Needed: 20,000 a year of the piece that holds a crawler's track frame off its hull, one round each M6 bolt.
- Distance from the hull's outside to the frame plate: 23 mm.
- Hull: 2 mm steel with an 8.7 mm hole. A nut's shank fills the inner 0.9 mm of that hole.
- Frame plate: 3 mm aluminium with a reamed 10 mm hole. A beam lies flat on its far side.
- The bolt clamps with up to 6 kN; the track adds up to 500 N along the axis.
- The spacers must stay on the plate while a fitter offers up the whole frame, and help him find the holes.
- Outdoors, wet and gritty.

A plain tube would drop off as the frame is offered up. I turn the spacer from aluminium bar with a step at each end.

The plate end is a 10.04 mm spigot, pressed into the 10 mm hole. It is 2.8 mm long, so it stays 0.2 under the far face and the beam still seats flat.

The hull end has an 8.3 mm nose that finds the 8.7 mm hole. Only 1.1 mm of that hole is free in front of the nut, so the nose is 1 mm long and the shoulder takes the clamping.

The body is 18 mm across with a 6.6 mm bore. Inside its chamfer it bears on the hull with 168 mm², so 6 kN presses with 36 N/mm².

The model, in CadQuery:

```python
"""Beam spacer. z = 0 is the hull's side."""

import cadquery as cq

CLEAR = {3: 3.4, 4: 4.5, 5: 5.5, 6: 6.6, 8: 8.4}  # clearance holes by thread
PRESS = 0.02  # how much the spigot is over its hole, on each side
HULL_W = 240
WALL_X = HULL_W / 2
BELT_X = 166
PLATE_T = 3
PLATE_GAP = 40
PLATE_IN = BELT_X - PLATE_GAP / 2
SPACER_D = 18
SPACER_L = PLATE_IN - PLATE_T - WALL_X
SPACER_SPIGOT, SPACER_NOSE = (10, 2.8), (8.3, 1)  # pressed into the inner plate, and piloted in the hull's holes

(nose, nose_l), spigot = SPACER_NOSE, SPACER_SPIGOT[0] + 2 * PRESS
spacer = (
    cq.Workplane("XY")
    .circle(SPACER_D / 2)
    .extrude(SPACER_L)
    .edges("%CIRCLE")
    .chamfer(0.5)
    .faces(">Z")
    .workplane()
    .circle(spigot / 2)
    .extrude(SPACER_SPIGOT[1])
    .faces(">Z")
    .edges()
    .chamfer(0.4)
    .faces("<Z")
    .workplane()
    .circle(nose / 2)
    .extrude(nose_l)
    .faces("<Z")
    .edges()
    .chamfer(0.3)
    .faces("<Z")
    .workplane()
    .hole(CLEAR[6])
)

result = spacer
```
